In a robot's wrist, this pinion takes power from a drive tube and turns it through a right angle. A second shaft runs through its middle. Distances run rearward from the driven wheel's axis.

1. Driven wheel: straight bevel, module 2.5, 32 teeth, ratio 2 to 1, face 12 mm.
2. Taper roller bearings, 25 mm bore: 46 to 61 and 89.5 to 104.5. Their preload and the pinion's depth must be adjustable.
3. Lip seal for a 25 mm shaft, 107.5 to 112.5.
4. Drive tube: involute spline socket, module 0.6, 38 teeth, 25°, 123 to 143.
5. Inner shaft, 12 mm: needle bearings 16 mm outside, at 32 to 42 and 129 to 139, and a 16 × 3 mm seal behind. A smaller bevel pinion on its front end bears on our front face through a thrust washer, 22 mm outside, at 29.1 to 30.6.
6. Torque 54 Nm at peak, both ways; oil at the teeth.

We need 1,500 a year.

The ratio gives 16 teeth. At peak they carry about 3.2 kN, which bends them with some 390 MPa. That settles on 16MnCr5, case-hardened. The teeth are milled, the spline is hobbed, and the seats are ground.

Pinion, shank and spline are one piece, as a hollow shaft this slim has no room for a joint. The bore is 14 mm, opened to 16 at both ends for the needle bearings and the seal. The weakest ring, under the spline, is 21.3 mm outside and 16 inside: 54 Nm twist it with about 42 MPa.

A 30 mm shoulder ends at 45.5, half a millimetre before the first bearing. A shim fills that gap and sets the depth of the mesh. Behind the second bearing, another shim and a circlip set the preload.

The seal runs on 24.99 mm, a touch under the bearing seat. Beyond it the shank drops to 21.2 mm, so that the spline's hob runs free.

CAD program (build123d, mm):

```python
"""Bevel pinion 5."""

import math
from collections import namedtuple
from build123d import *

WAYS = {"+X": (1, 0, 0), "-X": (-1, 0, 0), "+Y": (0, 1, 0), "-Y": (0, -1, 0), "+Z": (0, 0, 1), "-Z": (0, 0, -1)}
LEAD_IN = 0.5
TIGHT = 0.012
CUT = Mode.SUBTRACT
Round = namedtuple("Round", "start outside inside ramps", defaults=[(), ()])
Teeth = namedtuple("Teeth", "module count start end play angle", defaults=[20])  # play: the mesh's backlash, half off each gear
Bevel = namedtuple("Bevel", "module count mate face")


def tip(teeth):
    return teeth.module * (teeth.count + 2)


def spline(module, count, start, end):
    """Hobbed involute spline, a close sliding fit."""
    return Teeth(module, count, start, end, 0.02, 25)


BEVEL_PLAY = 0.03
BEVEL_5 = Bevel(2.5, 16, 32, 12)
BEVEL_TIP, BEVEL_ROOT = 0.9, 1.2  # in modules, from the pitch cone
COUPLING_5 = spline(0.6, 38, 123, 143)
MESH_SHIM, CONE = 0.5, 15  # shims and thrust washers are picked from graded sets; width of a 32005
INPUT_CUPS = (61, 89.5)
BEVEL_5_SHANK = Round(30.6, [(30, INPUT_CUPS[0] - CONE - MESH_SHIM), (25 + TIGHT, INPUT_CUPS[1] + CONE + MESH_SHIM), (23.9, 106.3), (24.99, 113), (21.2, COUPLING_5.start), (tip(COUPLING_5), COUPLING_5.end)],
                      [(16 - TIGHT, 42), (14, 129), (16 - TIGHT, COUPLING_5.end)])


def outline(points):
    """A face through (u, v) or (u, v, corner radius)."""
    spots, ends = [Vector(*p[:2]) for p in points], []
    for k, p in enumerate(spots):
        a, b = (spots[k - 1] - p).normalized(), (spots[(k + 1) % len(spots)] - p).normalized()
        r, half = points[k][2] if len(points[k]) > 2 else 0, math.radians(a.get_angle(b)) / 2
        ends.append((p + a * (r / math.tan(half)), p + (a + b).normalized() * (r / math.sin(half) - r), p + b * (r / math.tan(half))) if r else (p,))
    edges = []
    for here, after in zip(ends, ends[1:] + ends[:1]):
        edges += [Edge.make_three_point_arc(*here)] if len(here) > 1 else []
        edges.append(Edge.make_line(here[-1], after[0]))
    return Face(Wire(edges))


def across(axis, level):
    return {"X": Plane.YZ.offset(level), "Y": Plane.XZ.offset(-level), "Z": Plane.XY.offset(level)}[axis]


def slab(axis, start, end, sketch, mode=Mode.ADD, place=Location()):
    """Extrudes a sketch, or a list of them, along an axis."""
    sketches = sketch if isinstance(sketch, list) and isinstance(sketch[0], (list, Face)) else [sketch]
    faces = [place * (across(axis, start) * (outline(s) if isinstance(s, list) else s)) for s in sketches]
    extrude(faces, end - start, dir=(place * Pos(WAYS["+" + axis])).position - place.position, clean=False, mode=mode)


def spun(profile, place=Location(), mode=Mode.ADD):
    """Revolves (radius, z) points about the z of that place."""
    revolve(place * (Plane.XZ * outline(profile)), Axis.Z.located(place), clean=False, mode=mode)


def contour(start, steps, sign, ramps=()):
    """(radius, z) along stepped diameters, with a lead-in at each end and open shoulder. sign: 1 outside, -1 inside."""
    points, z = [], start
    ends = [start] + [end for _, end in steps]
    for k, (d, end) in enumerate(steps):
        for level, other, way in ((z, k - 1, 1), (end, k + 1, -1)):
            free = not 0 <= other < len(steps) or sign * (d - steps[other][0]) > 2.5 * LEAD_IN and ends[other + 1] - ends[other] > 2.2
            deep, long = next((ramp[2:] for ramp in ramps if ramp[:2] == (d, level)), (LEAD_IN, LEAD_IN))
            lead = [(d / 2 - sign * deep, level), (d / 2, level + way * long)][::way]
            points += lead if d and free and end - z > 1.5 else [(d / 2, level)]
        z = end
    return points


def round_profile(piece):
    end = piece.outside[-1][1]
    return contour(piece.start, piece.outside, 1, piece.ramps), contour(piece.start, piece.inside or [(0, end)], -1, piece.ramps)


def flank(teeth, radius):
    """Half the angle of an involute tooth at that radius."""
    involute = lambda a: math.tan(a) - a
    pitch, pressure = teeth.module * teeth.count / 2, math.radians(teeth.angle)
    return (math.pi * teeth.module - teeth.play) / (4 * pitch) + involute(pressure) - involute(math.acos(min(1, pitch * math.cos(pressure) / radius)))


def gear_outline(teeth, under, over):
    """All teeth, from so many modules under the pitch circle to so many over it."""
    module, count, pitch = teeth.module, teeth.count, teeth.module * teeth.count / 2
    root, top, base = pitch - under * module, pitch + over * module, pitch * math.cos(math.radians(teeth.angle))
    low = max(root, base)
    radii = [low + (top - low) * f for f in ((0, 0.1, 0.3, 0.6, 1) if count < 100 else (0, 0.5, 1))]  # from 100 teeth, an arc lies within 0.002 of the involute
    curve, edges = Edge.make_spline if count < 100 else lambda points: Edge.make_three_point_arc(*points), []
    for k in range(count):
        at = lambda r, side, tooth=k: Vector(r, 0).rotate(Axis.Z, 360 * tooth / count + side * math.degrees(flank(teeth, r)))
        edges += [curve([at(r, -1) for r in radii]), Edge.make_line(at(top, -1), at(top, 1)), curve([at(r, 1) for r in radii[::-1]])]
        floor = [at(low, 1), *[at(root, 1), at(root, -1, k + 1)] * (root < low), at(low, -1, k + 1)]
        edges += [Edge.make_line(a, b) for a, b in zip(floor, floor[1:])]
    return Wire(edges)


def hobbed(teeth):
    slab("Z", teeth.start, teeth.end, Face(Wire.make_circle(tip(teeth) / 2 + 2), [gear_outline(teeth, 1.25, 1.05)]), CUT)


def cone_point(gear, height, scale=1.0, side=0.0):
    """A point on the back cone, that high over the pitch circle, drawn toward the apex by scale."""
    angle = math.atan2(gear.count, gear.mate)
    return Vector(gear.module * gear.count / 2 + height * math.cos(angle), side, gear.module * gear.mate / 2 - height * math.sin(angle)) * scale


def toe(gear):
    return 1 - gear.face / (gear.module * math.hypot(gear.count, gear.mate) / 2)


def gap_flank(gear):
    """Points of a tooth gap's flank on the back cone, from the root to past the tip: a spherical involute, radial under its base cone."""
    pitch, distance = math.atan2(gear.count, gear.mate), gear.module * math.hypot(gear.count, gear.mate) / 2
    base, points = math.asin(math.sin(pitch) * math.cos(math.radians(20))), []
    involute = lambda cone: math.acos(math.cos(cone) / math.cos(base)) / math.sin(base) - math.acos(math.tan(base) / math.tan(cone)) if cone > base else 0
    for height in (-0.95, -0.7, -0.5, -0.3, 0, 0.35, 0.7, 1.1):
        cone = pitch + math.atan(height * gear.module / distance)
        half = (math.pi + BEVEL_PLAY / gear.module) / (2 * gear.count) + involute(cone) - involute(pitch)
        ray = Vector(math.sin(cone) * math.cos(half), math.sin(cone) * math.sin(half), math.cos(cone))
        points.append(ray * (distance ** 2 / ray.dot(cone_point(gear, 0))))
    return points


def gap_edges(gear, scale=1.0):
    """Flank, round root and other flank of a tooth gap."""
    left, right = ([Vector(p.X, side * p.Y, p.Z) * scale for p in gap_flank(gear)] for side in (1, -1))
    return Edge.make_spline(left[::-1]), Edge.make_three_point_arc(left[0], cone_point(gear, -BEVEL_ROOT * gear.module, scale), right[0]), Edge.make_spline(right)


def bevel_profile(gear, hub):
    """The blank: front face, toe, face cone, back cone and back, then the hub or shank."""
    m, flat = gear.module, lambda p: (p.X, p.Z)
    front = (m * gear.mate / 2 - hub.start / toe(gear)) / math.sin(math.atan2(gear.count, gear.mate)) if hub.start > 0 else -1.6 * m
    heel, inner = flat(cone_point(gear, -2.2 * m)), flat(cone_point(gear, front, toe(gear)))
    outside, inside = round_profile(hub)
    cones = [flat(cone_point(gear, BEVEL_TIP * m, scale)) for scale in (toe(gear), 1)]
    if hub.start < 0:
        return outside[:2] + [(outside[1][0], inner[1]), (cones[0][0], inner[1]), *cones, heel, (heel[0], outside[-1][1])], inside
    return [(inner[0], hub.start), *cones, heel, (hub.outside[0][0] / 2, heel[1])] + [p for p in outside if p[1] > heel[1]], inside


def bevel_gear(gear, hub):
    outside, inside = bevel_profile(gear, hub)
    spun(outside + inside[::-1])
    ends = [gap_edges(gear, scale) for scale in (toe(gear) - 0.03, 1.03)]
    gap = Solid.make_loft([Wire([*edges, Edge.make_line(edges[2] @ 1, edges[0] @ 0)]) for edges in ends], ruled=True)
    add([Rot(0, 0, 360 * (k + 0.5) / gear.count) * gap for k in range(gear.count)], mode=CUT)


with BuildPart() as gear:
    bevel_gear(BEVEL_5, BEVEL_5_SHANK)
    hobbed(COUPLING_5)

result = gear.part
```
